- Job: the stem seal of a chemical needle valve; it keeps acid, at up to 8.6 bar cold and 2.2 bar at 148 °C, from leaving along a stem that turns and rises 8 mm.
- Datum: top face of a stop ring, z = 0.
- Stem shank: 12.7 mm, smooth.
- Pocket round it: conical, 16.2 mm across at z = 0, widening upward by 11° a side to z = 5.2.
- Gland ring above: bore 12.9 mm, 17.3 mm across its lower end. Its hollow lower face slopes 25° from the flat and stands at z = 5.1 at the bore. A nut can push it down 0.9 mm to take up wear.
- No metal or rubber may touch the fluid.
- 2,000 needed a year.

With rubber excluded, the ring has to be pressed onto the shank by its own shape, so it is a PFA wedge that fills the 11° pocket. Each 0.1 mm that the gland drives it down closes it 0.02 mm on the stem.

It starts 1 mm above the stop ring. Without that gap it would bottom, and the nut could no longer tighten it. The gland's 0.9 mm of travel gives about 0.17 mm a side of take-up. As made, it already grips by 0.02 mm a side on both shank and pocket.

The top is a 25° cone to match the gland, which therefore pushes the inner lip toward the stem. A flat 0.4 mm wide keeps that lip from ending in a feather edge.

It is turned from rod: a moulded ring could carry a parting line across a sealing face.

The model, in OpenSCAD:

```openscad
// Lower packing. A wedge that lies wholly in the pocket, clear of the stop; each 0.1 that the nut drives it down closes it 0.02 on the shank.
// Here z = 0 lies 39.3 below the top face of the stop ring, which is the brief's datum.

$fn = 96;

STEM_D = 12.7;
STOP_Z = 37.8;
STOP_T = 1.5;
STOP_D = 16;
POCKET_ANGLE = 11;
WEDGE = 1;  // free travel of the packing down its cone
PACKING_GRIP = 0.02;
PACKING_TOP = 43.3;
ROOF_ANGLE = 25;

function slope(length, angle) = length * tan(angle);

function pocket_radius(z) = STOP_D / 2 + 0.1 + slope(z - STOP_Z - STOP_T, POCKET_ANGLE);

// The cone on which the gland ring bears on this packing.
function roof_z(r) = PACKING_TOP + slope(pocket_radius(PACKING_TOP) + PACKING_GRIP - r, ROOF_ANGLE);

low = STOP_Z + STOP_T + WEDGE;
r = STEM_D / 2 - PACKING_GRIP;
lip = STEM_D / 2 + 0.4;

rotate_extrude()
    polygon([
        [r, low],
        for (z = [low, PACKING_TOP]) [pocket_radius(z) + PACKING_GRIP, z],
        [lip, roof_z(lip)],
        [r, roof_z(lip)]
    ]);
```
